A sealed mirror lens for outdoor star photography needs a tube between its rear cell and its front glass. The tube's foot is z = 0 and stands in a 250.12 mm bore, 40 mm deep, with six M5 set screws at z = 20. A light beam 215 mm across must pass.

At the front sit two lenses of 240 mm diameter with a spacer between. The lower one rests at z = 318, and the upper one's rim lies between z = 352 and 370. A ring with an M243 x 1.5 thread holds them from z = 371.6 up, and its 250 mm lip covers everything above z = 381. The inside must stay dry through a drying cartridge with an M20 x 1.5 thread and a 26 mm flange. From -20 to 40 °C the length may change by 0.5 mm, which refocusing takes up. Two a year.

Refocusing allows plain 6061: over 60 °C the 318 mm up to the lenses change by 318 x 23e-6 x 60 = 0.44 mm. The barrel is turned from tube and anodised black against stray light.

Its walls are 7.5 mm thick, which leaves room for grooves and threads. The lower lens rests on a 2.5 mm shoulder, outside the beam. The lens seat is 240.4 mm, because in the cold aluminium closes on glass by about 0.15 mm and must not grip it.

Two O-ring grooves keep water out: one around the upper lens, with 20% squeeze, and one outside near the foot. Water that gets past the front thread collects in a relief above the upper seal and leaves through a 2 mm weep hole.

The cartridge sits at z = 100, clear of the cell, on a flat 28 mm seat. Six dimples take the set screws' points. These screws enter below the foot's O-ring, where water could follow their threads inside, so they are set with thread sealant. A shallow groove runs round the outside at z = 72.

The model, in build123d:

```python
"""Barrel. One O-ring seals it on the outer corrector's rim and one in the rear cell; it breathes through a drying cartridge."""

import math
from functools import cache
from build123d import *

RELIEF = 3
SEAM_W = 1.5
SEAM_DEPTH = 0.5
Z_CELL_FLOOR = 840
Z_BARREL_SCREW = 860
BARREL_D, BARREL_BORE, Z_BARREL_SEAM, Z_LENS_TOP, LIP_T, LIP_GAP = 250, 234.95, 912, 1225, 4, 0.5
Z_BARREL_TOP = Z_LENS_TOP - LIP_T - LIP_GAP
FOOT_GROOVE, Z_FOOT_GROOVE, Z_RIM_GROOVE, CORD_GROOVE_W, WEEP_D = 247, 871, 1199, 2.5, 2
DRIER_THREAD, DRIER_SEAT_D, DRIER_SINK, DRIER_L, Z_DRIER = 20, 28, 1, 14, 940
SQUEEZED = 1.6
CORRECTOR_D = 240
GLASS_PLAY = 0.4
Z_CORRECTOR = 1158
INNER_T = 12
AIR_GAP = 22
OUTER_T = 18
RETAINING_THREAD, RIM_GROOVE = 243, CORRECTOR_D + 2 * SQUEEZED
Z_OUTER = Z_CORRECTOR + INNER_T + AIR_GAP
Z_RETAINING = Z_OUTER + OUTER_T + SQUEEZED
UP, DOWN = (Align.CENTER, Align.CENTER, Align.MIN), (Align.CENTER, Align.CENTER, Align.MAX)


def polar(r, angle, z=0):
    """A place on a circle, its x pointing outward."""
    return Rot(0, 0, angle) * Pos(r, 0, z)


def radial(r, angle, z):
    """A place on a round wall, its z pointing outward."""
    return polar(r, angle, z) * Rot(0, 90, 0)


def half_section(*corners):
    """Half section of a turned piece from (diameter, z) corners; a third number chamfers that corner."""
    spots, points = [Vector(c[0] / 2, c[1]) for c in corners], []
    for k, (corner, spot) in enumerate(zip(corners, spots)):
        beside = (spots[k - 1], spots[(k + 1) % len(spots)])
        points += [spot + (other - spot).normalized() * corner[2] for other in beside] if len(corner) > 2 else [spot]
    with BuildSketch(Plane.XZ) as section:
        Polygon(*[(p.X, p.Y) for p in points], align=None)
    return section.sketch


def hole(d, depth):
    Cylinder(d / 2, depth, align=DOWN, mode=Mode.SUBTRACT)


@cache
def drill(d, depth):
    """What a drill with a 118 degree point takes away."""
    with BuildPart() as part:
        revolve(half_section((0, 0), (0, -depth - d / 2 / math.tan(math.radians(59))), (d, -depth), (d, 0)), Axis.Z)
    return part.part


def blind(d, depth):
    add(drill(d, depth), mode=Mode.SUBTRACT)


DRIER = radial(BARREL_D / 2 - DRIER_SINK, 0, Z_DRIER)

seat, run, h = (z - Z_CELL_FLOOR for z in (Z_CORRECTOR, Z_RETAINING, Z_BARREL_TOP))
with BuildPart() as part:
    revolve(half_section((BARREL_BORE, 0), (BARREL_D, 0, 1), (BARREL_D, h, 1), (RETAINING_THREAD, h), (RETAINING_THREAD, run - 1), (RETAINING_THREAD + 0.6, run - 1),
                         (RETAINING_THREAD + 0.6, run - 1 - RELIEF), (CORRECTOR_D + GLASS_PLAY, run - 1 - RELIEF), (CORRECTOR_D + GLASS_PLAY, seat), (BARREL_BORE, seat)), Axis.Z)
    for d, bore, z, width in ((RIM_GROOVE, CORRECTOR_D, Z_RIM_GROOVE, CORD_GROOVE_W), (BARREL_D, FOOT_GROOVE, Z_FOOT_GROOVE, CORD_GROOVE_W), (BARREL_D, BARREL_D - 2 * SEAM_DEPTH, Z_BARREL_SEAM, SEAM_W)):
        low = z - Z_CELL_FLOOR
        revolve(half_section((bore, low), (d, low), (d, low + width), (bore, low + width)), Axis.Z, mode=Mode.SUBTRACT)
    with Locations(*[radial(BARREL_D / 2, a, Z_BARREL_SCREW - Z_CELL_FLOOR) for a in range(30, 360, 60)]):
        blind(5.2, 4)
    with Locations(radial(BARREL_D / 2, 0, run - RELIEF)):  # drains the thread's relief, outside the seal
        hole(WEEP_D, (BARREL_D - BARREL_BORE) / 2)
    with Locations(Pos(0, 0, -Z_CELL_FLOOR) * DRIER):
        hole(DRIER_THREAD, DRIER_L)  # M20 x 1.5
        Cylinder(DRIER_SEAT_D / 2, DRIER_SINK, align=UP, mode=Mode.SUBTRACT)

result = part.part
```
